A suction frame for glass needs its rear cross member. All its neighbours are 60 mm square and lie in one plane, and the top and bottom must finish flush with them.

From the frame's centre, the member's centreline is at y = 135 mm. At the right it meets the inner face of a rail at x = 130 mm; that rail runs on past the corner. At the left it forms the corner with a side member on the centreline x = −160 mm, whose end is cut at 45° and whose inside is open to the air. A centre member meets the front face at x = 0. A stop block is fixed on top near x = 40 mm and pushes outward with up to 9 kN, 15 mm above the top face.

The frame is joined hot and then coated. 300 a year.

Flush faces and a push well above the centreline both ask for a closed section, so this is 60 mm square S235 tube with a 4 mm wall, cut on the saw.

Taken as a beam 320 mm long with the push at its middle, it bends by 9 × 0.32 / 4 = 0.72 kN m. With a section modulus of about 15 cm³ that is 48 MPa. The push acts 45 mm above the centre, and the twist adds 405 N m, or about 16 MPa in shear.

The two ends differ because the corners do. The right end is square and butts against the rail that runs past. The left end is mitred at 45°, which closes the corner without a cap. It also joins the inside to the neighbour's, so welding gas can escape and no separate vent is needed. Length on the centreline is 290 mm.

The model, in CadQuery:

```python
"""Rear frame tube. The origin is on its centreline, at x = 0, y = 135 of the frame. It is drawn half a turn about z from its place there: the square right end is at x = -130 here, the mitred left end at x = 160, and the front face at y = 30."""

from math import radians, tan
import cadquery as cq

TUBE = 60
TUBE_WALL = 4
TUBE_R = 5
RAIL_X = 160

x0, x1, end = TUBE / 2 - RAIL_X, RAIL_X, -45
length = x1 - x0 + TUBE
bore = TUBE - 2 * TUBE_WALL
slope = TUBE * tan(radians(end))

inside = (
    cq.Workplane("YZ", origin=(x0, 0, 0))
    .rect(bore, bore)
    .extrude(length)
    .edges("|X")
    .fillet(TUBE_R - TUBE_WALL)
)
mitre = (
    cq.Workplane("XY")
    .polyline([(x1 - slope, -TUBE), (x1 - slope, TUBE), (x1 + slope, TUBE)])
    .close()
    .extrude(TUBE, both=True)
)
tube = (
    cq.Workplane("YZ", origin=(x0, 0, 0))
    .rect(TUBE, TUBE)
    .extrude(length)
    .edges("|X")
    .fillet(TUBE_R)
    .cut(inside)
    .cut(mitre)
)

result = tube
```
